Hoses and cables of a robot's tool pass its wrist, and this part holds them on the side of the wrist housing. Positions count forward and up from the wrist's pivot. The housing's flat face has two M8 threads, 70 mm forward and 30 below, and 170 forward and 35 below. An M6 earth screw with its lead stands on the same face, 245 forward and 58 up, and must stay free. Two conduit holders, each with M6 screws 76 mm apart, sit on the side away from the housing: one 110 forward and 142 up, its conduit falling forward at 20°, the other 385 forward and 5 below, its conduit vertical. A cable clamp with M6 screws 33 mm apart sits 150 forward and 325 up on the housing's side, its cables level. Each line may pull with 50 N in any direction. 300 are wanted a year.

All three clamps lie parallel to the housing's face, so a flat plate is enough and no bend is needed. I cut it by laser from 5052-H32 and paint it.

The thickness, 9.53 mm, comes from the threads: it gives the M6 screws over one and a half diameters in aluminium, without nuts behind. It also makes the long reach stiff. The cable clamp stands highest, and 50 N there, square to the plate, makes 14 N m in the leg below it at the foot of the opening. Ninety millimetres of width bear that with about 10 MPa.

The outline simply wraps the screws and the clamps, with 22 mm corners. A large opening in the middle clears the earth screw, takes out metal that carries little, and leaves a closed frame, so the far conduit holder is tied to the housing from two sides. Two 9 mm holes take the M8 screws.

The model, in build123d:

```python
"""Wrist bracket. X points backward and Y up from the wrist's pivot; the side toward the housing is the upper one, at z = 9.53."""

import math
from collections import namedtuple
from build123d import *

DRAFT = 1.5
PITCH = {3: 0.5, 4: 0.7, 5: 0.8, 6: 1, 8: 1.25, 10: 1.5, 12: 1.75, 16: 2, 20: 2.5, 24: 3}
CLEAR = {3: 3.4, 4: 4.5, 5: 5.5, 6: 6.6, 8: 9, 10: 11, 12: 13.5, 16: 17.5, 20: 22, 24: 25}
UP, DOWN = (0, 0, 1), (0, 0, -1)
UPPER_ROD_Z = 151
ROD_GAP = 26
WRIST_CHEEK = (85, UPPER_ROD_Z - ROD_GAP)
WRIST_BRACKET_THICK = 9.53
CLAMP_HOLES, LOOM_HOLES = [(0, -38), (0, 38)], [(0, -16.5), (0, 16.5)]  # a conduit's holder; DIN 3015-1, group 3
WRIST_BRACKET_Z, WRIST_BRACKET_SCREWS = -WRIST_CHEEK[1], [(-70, -30), (-170, -35)]


def polar(r, angle):
    return r * math.cos(math.radians(angle)), r * math.sin(math.radians(angle))


SLOPE = math.tan(math.radians(DRAFT))


def normals(circles):
    """The way that each tangent faces, from one circle to the next."""
    return [math.degrees(math.atan2(v - y, u - x) - math.acos((p - q) / math.hypot(u - x, v - y))) for (x, y, p), (u, v, q) in zip(circles, [*circles[1:], circles[0]])]


def belt(circles, inset=0.0, z=0.0):
    """The outline that wraps circles (x, y, r) anticlockwise; a negative r is a hollow."""
    rounds = [(Vector(x, y, z), r - inset) for x, y, r in circles]
    pairs = list(zip(rounds, rounds[1:] + rounds[:1]))
    ways, edges = normals(circles), []
    for k, ((a, p), (b, q)) in enumerate(pairs):
        sweep = (ways[k] - ways[k - 1]) % 360 - 360 * (p < 0)
        arc = [a + Vector(polar(p, ways[k - 1] + sweep * f)) for f in (0, 0.5, 1)]
        edges += [Edge.make_three_point_arc(*arc), Edge.make_line(arc[2], b + Vector(polar(q, ways[k])))]
    return Wire(edges)


def spots_on(place, spots):
    return [tuple((Location(place) * Pos(at)).position)[:2] for at in spots]


def slab(circles, z0, z1, edges=(0, 0), parting=None, inset=0.0):
    """A plate on that outline, its lower and upper edges rounded, with draft from the parting if it has one."""
    if parting is None:
        solid = Solid.extrude(Face(belt(circles, inset, z0)), (0, 0, z1 - z0))
    else:
        levels = [z0, parting, z1] if z0 < parting < z1 else [z0, z1]
        solid = Solid.make_loft([belt(circles, inset + SLOPE * abs(z - parting), z) for z in levels], ruled=True)
    for radius, end in zip(edges, (0, -1)):
        if radius:
            solid = solid.fillet(radius, solid.faces().sort_by(Axis.Z)[end].edges())
    return solid


def boss(d, root, tip, at=(0, 0), edge=0, slope=SLOPE):
    """A drafted round, d across at its tip."""
    way = Plane((*at, root), z_dir=UP if tip > root else DOWN)
    high = abs(tip - root)
    solid = Solid.make_cone(d / 2 + slope * high, d / 2, high, way) if slope else Solid.make_cylinder(d / 2, high, way)
    return solid.fillet(edge, solid.faces().sort_by(Axis.Z)[-1 if tip > root else 0].edges()) if edge else solid


def rod(d, z0, z1, at=(0, 0)):
    return boss(d, z0, z1, at, slope=0)


def block(x0, x1, y0, y1, z0, z1):
    return Solid.make_box(x1 - x0, y1 - y0, z1 - z0, Plane((x0, y0, z0)))


def remove(*solids):
    add(list(solids), mode=Mode.SUBTRACT)


Cut = namedtuple("Cut", "kind at along d depth more")


def cuts(kind, spots, z, way, d, depth, more=0, on=Plane.XY):
    return [Cut(kind, on.from_local_coords((x, y, z)), on.z_dir * way, d, depth, more) for x, y in spots]


def tapped(spots, z, way, d, depth, pitch=0, on=Plane.XY):
    return cuts("tap", spots, z, way, d, depth, pitch or PITCH[d], on)


def pilot(c):
    """Diameter and depth of the drill that goes before a tap or a reamer."""
    if c.kind == "tap":
        return round(c.d - c.more + 0.01, 1), c.depth + 3 * c.more
    if c.kind == "ream":
        return (c.d - 0.1, c.depth + 2) if c.d <= 13 else (c.d - 0.5, c.depth)
    return c.d, c.depth


LEAD = 0.8


def machine(features):
    for c in features:
        r, (d, deep) = c.d / 2, pilot(c)
        if c.kind == "flat":
            yield Plane(c.at, x_dir=c.more, z_dir=c.along) * block(-c.more.length / 2, c.more.length / 2, -r, r, 0, c.depth)
            continue
        if c.kind == "neck":
            yield Plane(c.at, z_dir=c.along) * (rod(c.more, 0, c.depth) - rod(c.d, 0, c.depth))
            continue
        if c.kind == "bore":
            shape = [(r + LEAD, 0), (r, LEAD), (r, c.depth), (0, c.depth)]
        elif c.kind == "spigot":
            shape = [(r - LEAD, 0), (r, LEAD), (r, c.depth), (c.more / 2, c.depth), (c.more / 2, -1), (0, -1)]
        elif c.kind == "countersink":
            shape = [(r, 0), (0, r)]
        elif c.kind in ("face", "sink", "groove"):
            shape = [(r, 0), (r, c.depth), (0, c.depth)]
        else:
            shape = [(r, 0), *([(r, c.depth), (d / 2, c.depth)] if d < c.d else []), (d / 2, deep), (0, deep + 0.3 * d)]
        tool = Solid.revolve(Face(Wire.make_polygon([(x, 0, z) for x, z in [(0, 0), *shape]])), 360, Axis.Z)
        yield Plane(c.at, z_dir=c.along) * tool


def cut(features):
    remove(*machine(features))


def plate(circles, thick, holes=(), windows=(), features=()):
    """A flat piece of sheet; holes are (diameter, spots)."""
    with BuildPart() as part:
        extrude(Face(belt(circles)), thick, UP)
        for d, spots in holes:
            remove(*[rod(d, 0, thick, at) for at in spots])
        for window in windows:
            remove(slab(window, 0, thick))
        if features:
            cut(features)
    return part.part


WRIST_PLATE = WRIST_BRACKET_Z - WRIST_BRACKET_THICK
WRIST_HOSE_SEATS = [Plane((x, y, WRIST_PLATE), x_dir=(*polar(1, a), 0), z_dir=DOWN) for x, y, a in ((-110, 142, 200), (-385, -5, 270))]
WRIST_LOOM_SEAT = Plane((-150, 325, WRIST_BRACKET_Z), x_dir=(*polar(1, 180), 0))
WRIST_BRACKET_HOLES = tapped([p for on in WRIST_HOSE_SEATS for p in spots_on(on, CLAMP_HOLES)] + spots_on(WRIST_LOOM_SEAT, LOOM_HOLES), WRIST_BRACKET_THICK, -1, 6, 12)

outline = [(-415, -15, 22), (*WRIST_BRACKET_SCREWS[0], 22), (-110, 345, 22), (-390, 240, 22)]
holes = [(CLEAR[8], WRIST_BRACKET_SCREWS)]

result = plate(outline, WRIST_BRACKET_THICK, holes, [[(-350, 40, 20), (-165, 40, 20), (-150, 262, 20), (-215, 272, 20), (-362, 216, 20)]], WRIST_BRACKET_HOLES)
```
